Both sides of a robot's forearm need closing, one over a belt drive and one over cables, which makes 2,000 covers a year. Each side of the casting has a flat rim, 47 mm from the centre plane. The rim is rounded at the front about the wrist axis and runs back to a seam at x -122, where the neighbouring link turns past. From the wrist axis, x forward, M4 threads lie in the rim's plane at x -24, z ±34.5 and at x -116, z 0, alike on both sides. At x -24 the rim's edge lies about 40 mm above and below the middle. Pulleys stand out to 53.3 mm from the centre plane, and the motor's, at x -86, reaches down to z -31.6. 200 V leads run behind, so the material must resist flame.

The screw pattern is the same above and below the middle, so one shape, turned over, fits both sides and needs one mould. I make it in ABS V0 with a 2 mm wall, parted at the rim.

It stands 9 mm off the rim. The inner face is then 54 mm from the centre plane, 0.7 mm clear of the pulleys, and the cover stays as flat as it can be. The edge is rounded to 14 mm, which makes 12 mm inside. That inner rounding starts at z -29.6, so the motor's pulley reaches 2 mm under it, and there the gap is only about 0.5 mm.

The screws sit close to that edge. A closed well of 9.5 mm at z 34.5 would break through the rounding, and at the seam it would leave little more than 1 mm of wall. So each well is a notch that runs out through the edge. Its floor is 3 mm thick and lies straight on the casting under the screw's head.

The model, in CadQuery:

```python
"""Forearm cover, as it lies on the left side. It is drawn from the elbow's axis, 210 mm behind the wrist's and 75 mm below it, and moved to the wrist's axis at the end."""

import math
import cadquery as cq

ELBOW_OFFSET = 75
FOREARM = 210
DRAFT = 1.5
COVER_WALL, WELL_D = 2, 9.5  # mouldings and their screw wells
CLEAR = {2.5: 2.9, 3: 3.4, 4: 4.5, 5: 5.5, 6: 6.6}


def slope(length):
    return length * math.tan(math.radians(DRAFT))


TAIL, TAIL_R, NOSE_R, BEAM_R = 101, 36.5, 41.5, 1450
BEAM_HALF, BEAM_CROWN, COVER_H, COVER_R = 47, 3, 9, 14
SEAM, SEAM_GAP = 86.5, 1.5


def outline(plane, inset):
    """Tangent arcs around nose and tail, blended by the long arcs of the beam."""
    tail_x = TAIL_R - TAIL
    span, a, b = FOREARM - tail_x, BEAM_R - NOSE_R, BEAM_R - TAIL_R
    along = (a * a - b * b + span ** 2) / (2 * span)
    aside = math.sqrt(a * a - along * along)
    mid_x, mid_z = FOREARM - along, BEAM_R - inset - aside
    nose, tail = NOSE_R - inset, TAIL_R - inset
    nose_x, nose_z = FOREARM + nose * along / a, nose * aside / a
    end_x, end_z = tail_x + tail * (tail_x - mid_x) / b, tail * aside / b
    return (
        plane.moveTo(nose_x, -nose_z)
        .threePointArc((FOREARM + nose, 0), (nose_x, nose_z))
        .threePointArc((mid_x, mid_z), (end_x, end_z))
        .threePointArc((tail_x - tail, 0), (end_x, -end_z))
        .threePointArc((mid_x, -mid_z), (nose_x, -nose_z))
        .close()
    )


FORE_SCREWS = [(-24, 34.5), (-24, -34.5), (-116, 0)]
OUTWARD = [(0, 0, 1), (0, 0, -1), (-1, 0, 0)]


def notches(seats, wall=0):
    """Wells that run out along x, through the edge of their panel."""
    d = WELL_D + 2 * wall
    return [
        cq.Workplane(seat).workplane(offset=-3 * wall).center(5, 0).slot2D(10 + d, d).extrude(20, taper=-2 * DRAFT)
        for seat in seats
    ]


def screw_pins(seats, d=CLEAR[4]):
    return [
        cq.Workplane(obj=cq.Solid.makeCone((d + 0.6) / 2, d / 2, 25, seat.origin - seat.zDir * 25, seat.zDir))
        for seat in seats
    ]


def beam_shell(wall, x0):
    """A side panel with a rounded edge on the outline of elbow and forearm, starting at x0."""
    inset = BEAM_CROWN - COVER_R + math.sqrt(COVER_R ** 2 - (COVER_R - COVER_H) ** 2)
    top = BEAM_HALF + COVER_H - wall
    panel = (
        outline(cq.Workplane("XZ", origin=(0, top, ELBOW_OFFSET)), inset + wall)
        .extrude(top - 10)
        .faces(">Y")
        .edges()
        .fillet(COVER_R - wall)
    )
    start, height = x0 + wall, 20
    room = (
        cq.Workplane("XY", origin=(0, 0, ELBOW_OFFSET))
        .polyline([
            (start, BEAM_HALF),
            (290, BEAM_HALF),
            (290, BEAM_HALF + height),
            (start + slope(height), BEAM_HALF + height),
        ])
        .close()
        .extrude(75, both=True)
    )
    return panel.intersect(room)


seats = [
    cq.Plane(origin=(x + FOREARM, BEAM_HALF + 3, z + ELBOW_OFFSET), xDir=out, normal=(0, 1, 0))
    for (x, z), out in zip(FORE_SCREWS, OUTWARD)
]

outside, inside = [beam_shell(wall, SEAM + SEAM_GAP) for wall in (0, COVER_WALL)]
for dent in notches(seats):
    outside = outside.cut(dent)
for backing in notches(seats, COVER_WALL):
    inside = inside.cut(backing)

piece = outside.cut(inside)
for pin in screw_pins(seats):
    piece = piece.cut(pin)

result = piece.translate((-FOREARM, 0, -ELBOW_OFFSET))
```
